- Soft face of an adjustable stop: an air cylinder's steel end plate lands on it at every return.
- Datum: floor of a round seat in the stop's steel head. The seat is 5.7 mm across and 1.7 mm deep; over its last 0.6 mm the rim is closed inward to 5.3 mm after this part is in.
- The plate's flat landing is 8.5 mm across, concentric with the tip or nearly so. It must never strike the steel head.
- Blow up to 20 mJ at 500 mm/s, then a steady 100 N at 1 MPa.
- Shop air, some grease, -20 to 70 °C.
- One per cylinder: 20,000 a year.

The tip must give under a blow yet hold 100 N without sinking to the steel. TPU of 95 Shore A suits this and is moulded.

It stands 1.4 mm proud of the head. I expect it to give about 0.3 mm under the full blow, to be tested, which keeps the steel faces apart.

The landing end is 5.3 mm across with a 0.3 mm rounded edge, so 4.7 mm of it is flat. The steady load there is 100 / 17.3 = 5.8 MPa.

The foot is 5.6 mm across, an easy fit in the 5.7 mm seat. From 1.25 to 1.7 mm it tapers to 5.3 mm, following the closed rim, which traps it. A chamfer at the bottom helps it in. Total length is 3.1 mm.

The part in FreeCAD (millimetres):

```python
"""Stop tip."""

import FreeCAD as App
import Part
from FreeCAD import Vector

LEAD = 0.3
TIP_D, TIP_FOOT_D, TIP_PROUD = 5.3, 5.6, 1.4  # TPU, 95 Shore A: it gives about 0.3 under the 20 mJ of a loaded slide at full speed
TIP_SEAT_D, TIP_SEAT = 5.7, 1.7
STAKE_L = 0.6
TIP_FOOT_L = TIP_SEAT - STAKE_L * (TIP_FOOT_D - TIP_D) / (TIP_SEAT_D - TIP_D)


def rims(shape, *circles):
    """The round edges about z with these (diameter, z)."""
    return [e for e in shape.Edges if isinstance(e.Curve, Part.Circle)
            and any(abs(2 * e.Curve.Radius - d) < 1e-4 and abs(e.Curve.Center.z - z) < 1e-4 for d, z in circles)]


top = TIP_SEAT + TIP_PROUD
foot = Part.makeCylinder(TIP_FOOT_D / 2, TIP_FOOT_L)
taper = Part.makeCone(TIP_FOOT_D / 2, TIP_D / 2, TIP_SEAT - TIP_FOOT_L, Vector(0, 0, TIP_FOOT_L))
nose = Part.makeCylinder(TIP_D / 2, TIP_PROUD, Vector(0, 0, TIP_SEAT))
tip = foot.multiFuse([taper, nose]).removeSplitter()
tip = tip.makeChamfer(LEAD, rims(tip, (TIP_FOOT_D, 0)))
tip = tip.makeFillet(LEAD, rims(tip, (TIP_D, top)))

result = tip
Part.show(result)
```
